The drive wheel of a robotic mower has a plastic rim, and its gearmotor has a steel shaft with one flat. Design the piece between them. It passes 12 N m at most, in both directions, in wet grass; 6,000 a year.

Measured inboard from the shaft's end: the shaft is 12 mm across, its flat lies 4.5 mm from the axis and is 31 mm long, and there is an M6 thread in the end. A fixed bearing housing begins at 32 mm.

The rim has a hexagonal socket, 22.5 mm across flats and 25 mm long, with thin ribs that leave 21.9 mm between them. The piece enters it from inboard. The socket's outboard end is 3 mm outboard of the shaft's end. There an aluminium plate, 2 mm thick with a 13.3 mm bore, lies on the rim. One bolt and an 18 mm washer must clamp it to your piece.

A single flat concentrates the torque. 12 N m on half its width over 29 mm gives a mean pressure of about 39 MPa, too much for the rim's plastic but easy for steel. The hexagon, 22 across flats, then spreads it over six faces of the rim and grips the socket's ribs.

The bore is blind, because the shaft must butt against a floor, and a broach can't pass through a blind bore. Pressing the shape from stainless powder forms hexagon, flat and bolt hole in one stroke, with a stepped core rod. All walls are parallel, as the press needs.

The hexagon is 32 long and ends 3 short of the bearing housing. The bore, 12.08 across, takes 29 of the shaft. The floor has a 6.6 hole for the M6 bolt.

A nose, 13 across, centres the aluminium plate. It is 1.7 high, 0.3 less than the plate, so the washer presses on the plate and not on the nose.

The part in OpenSCAD (millimetres):

```openscad
// Wheel hub, about z, which points outboard; the shaft's end lies at z = -8.

$fn = 96;

WALL = 3;
WHEEL_Y = 217;
PLATE_T = 2;
HUB_AF = 22;
HUB_Z = [-37, -WALL - PLATE_T];
HUB_BOLT_HOLE = 6.6;
HUB_NOSE = [13, -WALL - 0.3];  // it ends inside the wheel plate, which the washer therefore clamps to the hub's shoulder
DRIVE_Y = 138;
SHAFT_D = 12;
SHAFT_FLAT = 4.5;
SHAFT_END = 71;

eps = 0.01;

// A circle with one flat, on +x.
module flatted(d, flat) {
    intersection() {
        circle(d = d);
        translate([-d, -d]) square([d + flat, 2 * d]);
    }
}

module hub_bore() {
    flatted(SHAFT_D + 0.08, SHAFT_FLAT + 0.04);
}

module hub() {
    difference() {
        union() {
            translate([0, 0, HUB_Z[0]])
                cylinder(h = HUB_Z[1] - HUB_Z[0], r = HUB_AF / 2 / cos(30), $fn = 6);
            translate([0, 0, HUB_Z[1] - eps])
                cylinder(h = HUB_NOSE[1] - HUB_Z[1] + eps, d = HUB_NOSE[0]);
        }
        translate([0, 0, HUB_Z[0] - eps])
            linear_extrude(DRIVE_Y + SHAFT_END - WHEEL_Y - HUB_Z[0] + eps)
                hub_bore();
        translate([0, 0, HUB_Z[0] - 1])
            cylinder(h = HUB_NOSE[1] - HUB_Z[0] + 2, d = HUB_BOLT_HOLE);
    }
}

hub();
```
